Cameras on a scanning robot sit in small pods, 0.25 kg each, along two sloping arms. One bracket carries each pod and lets a technician set its tilt.

- Arm: 38.1 mm square aluminium tube with a 2 mm wall, reached from one side only. Datum: the centre of its side face.
- Pod: a flat side with two M4 threads 16 mm apart. The lower one is the tilt pivot.
- The pivot lies 76 mm out from the datum, square to the arm, and 15 mm off the face's plane.
- The pod's side is turned 25 degrees from the face, so that the two arms' cameras look toward each other. The arms are mirror images.
- Tilt: from 20 degrees down to 10 up, counted from square to the arm and not from level, set by hand and then locked.
- Bumps of three times gravity must not visibly shift the aim.
- Twenty a year, outdoors.

One bend gives the 25 degree turn, so this is a laser-cut strip of 4.76 mm 5052, 46 mm high. The bend's corner lies 44 mm from the datum, where the pod's plane meets the tube's face.

The tube can't be reached from inside. Two 4.9 mm holes, 24 mm apart, take blind rivets.

The ear has a 4.5 mm pivot hole and an arc slot of 16 mm radius, which gives the 30 degrees of travel to the second screw. I cut the slot twice, above and below the pivot. Turned over, the same bracket then serves the opposite arm, so one part covers all four places.

The thickness is for stiffness. A bump puts 0.25 × 9.81 × 3 = 7.4 N about 80 mm from the rivets, which bends the strip by only about 0.04 mm.

CAD program (CadQuery, mm):

```python
"""Arm bracket."""

import math
import cadquery as cq

HEAVY_T, HEAVY_BEND_R = 4.76, 6
CLEAR = {3: 3.4, 4: 4.5, 5: 5.5, 6: 6.6, 8: 9, 10: 11}  # clearance holes, ISO 273
RIVET_HOLE = 4.9
TOE_IN = 25
LOCK_R = 16
TILT_RANGE = (-20, 10)
BRACKET_H = 46
BRACKET_BACK = 15
ARM_BRACKET_BEND = 44
EAR_PIVOT = 35
EAR_L = 55
BRACKET_RIVETS = 24


def polar(r, angle):
    return r * math.cos(math.radians(angle)), r * math.sin(math.radians(angle))


def arc_slot(wp, r, width, start, end):
    """A slot of this width along an arc about the workplane's origin."""
    inner, outer, middle = r - width / 2, r + width / 2, (start + end) / 2
    return (
        wp.moveTo(*polar(inner, start))
        .threePointArc(polar(inner, middle), polar(inner, end))
        .tangentArcPoint(polar(outer, end), relative=False)
        .threePointArc(polar(outer, middle), polar(outer, start))
        .tangentArcPoint(polar(inner, start), relative=False)
        .close()
    )


bend_at = ARM_BRACKET_BEND

toe, t, (lowest, highest) = math.radians(TOE_IN), HEAVY_T, TILT_RANGE
ear = cq.Vector(math.cos(toe), math.sin(toe), 0)
normal = cq.Vector(-math.sin(toe), math.cos(toe), 0)
outer_bend = cq.Vector(bend_at, 0, 0)
inner_bend = cq.Vector(bend_at - t * math.tan(toe / 2), t, 0)
tip = outer_bend + ear * EAR_L

plate = (
    cq.Workplane("XY")
    .polyline([(-BRACKET_BACK, 0), outer_bend, tip, tip + normal * t, inner_bend, (-BRACKET_BACK, t)])
    .close()
    .extrude(BRACKET_H / 2, both=True)
    .edges(cq.selectors.NearestToPointSelector(outer_bend.toTuple()))
    .fillet(HEAVY_BEND_R + t)
    .edges(cq.selectors.NearestToPointSelector(inner_bend.toTuple()))
    .fillet(HEAVY_BEND_R)
)
plate = plate.edges().filter(lambda e: abs(e.Length() - t) < 0.01).fillet(4)

rivets = (
    cq.Workplane("XZ")
    .pushPoints([(0, s * BRACKET_RIVETS / 2) for s in (-1, 1)])
    .circle(RIVET_HOLE / 2)
    .extrude(-t)
)

ear_plane = cq.Plane(origin=outer_bend + ear * EAR_PIVOT, xDir=ear, normal=normal)
ear_holes = cq.Workplane(ear_plane).circle(CLEAR[4] / 2).extrude(t)
for start, end in ((90 + lowest, 90 + highest), (270 - highest, 270 - lowest)):
    ear_holes = ear_holes.add(
        arc_slot(cq.Workplane(ear_plane), LOCK_R, CLEAR[4], start, end).extrude(t)
    )

result = plate.cut(rivets)
for hole in ear_holes.vals():
    result = result.cut(cq.Workplane(obj=hole))
```
